Lye and gas pass in or out of a cell stack through a live steel plate and an earthed one. Design the connection: 80 a year, potassium hydroxide at 60 °C, 0.5 bar, proof 0.75 bar, up to 4 l/min of lye, and at one outlet 28 l/min of hydrogen with it.

Depths count outward from the live plate's outer face.
- The live plate fills -10 to 0, with a 25 mm hole. Its inner face has a pocket 43 x 37.2 mm, 4 mm deep, round that hole.
- A rubber sheet fills 0 to 3. It has a 23.4 mm hole and should close tightly on your part.
- The earthed plate fills 3 to 13, with a 38 mm hole.
- Outside, a bought adaptor screws on: G1/2 female, 12 mm deep, sealing on a flat washer of 18.5 x 12 mm at the bottom of its socket. It is tightened by spanner.
- Inside, a plastic frame is clamped against the live plate. An O-ring 28 x 2 seals to it and should be squeezed to 1.5 mm; the frame's own groove takes 0.45 mm.

The part must insulate and stand hot lye, so I turn it from polypropylene rod; 80 a year don't pay for a mould.

It goes in from the cells' side. A flange of 42 mm, 4 mm thick, fills the pocket's depth and is trapped under the frame, so pressure can't push it out. Two flats, 37 mm apart, stop it from turning when the adaptor is tightened. The flange's face has a recess 33 mm wide and 1.05 mm deep; with the frame's 0.45 mm that gives the O-ring its 1.5 mm.

The barrel is 24 mm, free in the steel hole and 0.6 mm over the rubber's. It runs to 20 mm, past the earthed plate. After a relief of 18 mm diameter comes the G1/2 thread, 11 mm long, ending at 35 mm in a flat face for the washer.

The bore is 12 mm: lye and hydrogen together, 32 l/min, flow at 4.7 m/s, and the pressure they lose there should be tested. At the relief, the thinnest place of the barrel, 3 mm of wall remains.

The model, in FreeCAD:

```python
"""Port stub. Leads a manifold through a terminal plate, whose outer face is z = 0. The flats of its flange keep it from turning."""

import FreeCAD as App
import Part
from FreeCAD import Vector

LEAD_IN = 0.5  # on ends that enter a hole
BIPOLAR_T = 0.6
TERMINAL_T = 10
RING_BORE, RING_CORD, RING_FIT, RING_GROOVE_W = 28, 2, 1.5, 3  # O-ring between stub and frame; the same ring seals frame to frame through a plate of BIPOLAR_T, which sets the depth of the frame's groove
RING_D = RING_BORE + RING_CORD
RING_SEAT_D = RING_D + RING_GROOVE_W
RING_GROOVE_DEPTH = (RING_FIT - BIPOLAR_T) / 2
PIPE_D = 20.955
PIPE_THREAD_L = 11
STUB_D, STUB_L = 24, 35
STUB_BORE, STUB_RELIEF_D, STUB_RELIEF_L, STUB_CHAMFER = 12, 18, 4, 1.3
STUB_BODY_L = STUB_L - PIPE_THREAD_L - STUB_RELIEF_L
STUB_FLANGE_D = 42
STUB_FLANGE_AF = 37
STUB_FLANGE_T = 4
STUB_RECESS = RING_FIT - RING_GROOVE_DEPTH

bottom = Vector(0, 0, -TERMINAL_T)

pipe = Part.makeCylinder(PIPE_D / 2, PIPE_THREAD_L, Vector(0, 0, STUB_L - PIPE_THREAD_L))  # G1/2
pipe = pipe.makeChamfer(STUB_CHAMFER, [e for e in pipe.Edges if e.CenterOfMass.z > STUB_L - 0.01])
relief = Part.makeCylinder(STUB_RELIEF_D / 2, STUB_L)
body = Part.makeCylinder(STUB_D / 2, TERMINAL_T + STUB_BODY_L, bottom)
body = body.makeChamfer(LEAD_IN, [e for e in body.Edges if e.CenterOfMass.z > STUB_BODY_L - 0.01])

flange = Part.makeCylinder(STUB_FLANGE_D / 2, STUB_FLANGE_T, bottom)
flange = flange.common(
    Part.makeBox(2 * STUB_FLANGE_D, STUB_FLANGE_AF, STUB_FLANGE_T, Vector(-STUB_FLANGE_D, -STUB_FLANGE_AF / 2, -TERMINAL_T))
)

stub = body.multiFuse([relief, pipe, flange]).removeSplitter()
stub = stub.cut(Part.makeCylinder(RING_SEAT_D / 2, STUB_RECESS, bottom))  # O-ring 28 x 2
stub = stub.cut(Part.makeCylinder(STUB_BORE / 2, TERMINAL_T + STUB_L, bottom))

result = stub.removeSplitter()
Part.show(result)
```
